A long thin shaft drives the last axis of a robot from the elbow to the wrist. From the rear face of its driving wheel, the wheel's 15.5 mm bore runs from 0 to 49 mm. At the front, a steady bush with a 15.65 mm bore lies between 1,057 and 1,073 mm, and a mitre gear with a 15.5 mm bore between 1,075 and 1,102 mm. Both gears have ways for 5 x 5 x 18 keys. Between them the shaft turns inside another rotating shaft with a 23 mm bore. The wheel sits in two bearings and stays on the shaft; the mitre gear comes with the wrist and has to slide on blind. Peak torque is 27 N m, and the speed about 1,950 rpm. 3,000 shafts a year are wanted.

Whirling is the first worry with a shaft this slender. A solid 16 mm bar, held firmly by the wheel and treated as hinged at the mitre gear over a free length of 1.03 m, whirls at about 2.45 x 0.004 x 5,120 / 1.03² = 47 Hz, or 2,800 rpm. That is over 40% more than it runs, and is to be tested. The bar leaves 3.5 mm all round inside the outer shaft.

42CrMo4 bar is sawn to 1,097 mm, its key seats are milled and 48 mm at each end is ground. The rear end is 15.512 mm, a light press in the wheel. The front end is 15.46 mm, so the mitre gear slides on, and both ends have a small chamfer.

The key seats are 3 mm deep. Counting only a 12.5 mm core there, the stress is 16 x 27,000 / (π x 12.5³) = 70 MPa, which this steel carries easily.

The model, in CadQuery:

```python
"""J6 shaft. z runs toward the wrist, and the rear face of the driving wheel lies at z = 160."""

import cadquery as cq

play = 0.04
hub_fit = 0.012
key_w, key_h, key_length, key_sunk = 5, 5, 18, 3  # DIN 6885 A
key_fit = 0.03  # a seat is P9, so much narrower than its key

d, z0, z1 = 16, 161, 1258
ends, end_length = 15.5, 48
keys = (185, 1246)

# diameters of the pressed rear end and the sliding front end
rear = ends + hub_fit
front = ends - play

shaft = (
    cq.Workplane("XY", origin=(0, 0, z0))
    .circle(rear / 2)
    .extrude(end_length)
    .faces(">Z")
    .workplane()
    .circle(d / 2)
    .extrude(z1 - z0 - 2 * end_length)
    .faces(">Z")
    .workplane()
    .circle(front / 2)
    .extrude(end_length)
    .faces("<Z or >Z")
    .edges()
    .chamfer(0.3)
)

# The key seats, on the +X side of the shaft
seats = (
    cq.Workplane("YZ", origin=(ends / 2 - key_sunk, 0, 0))
    .pushPoints([(0, z) for z in keys])
    .slot2D(key_length - key_fit, key_w - key_fit, 90)
    .extrude(key_h)
)

result = shaft.cut(seats)
```
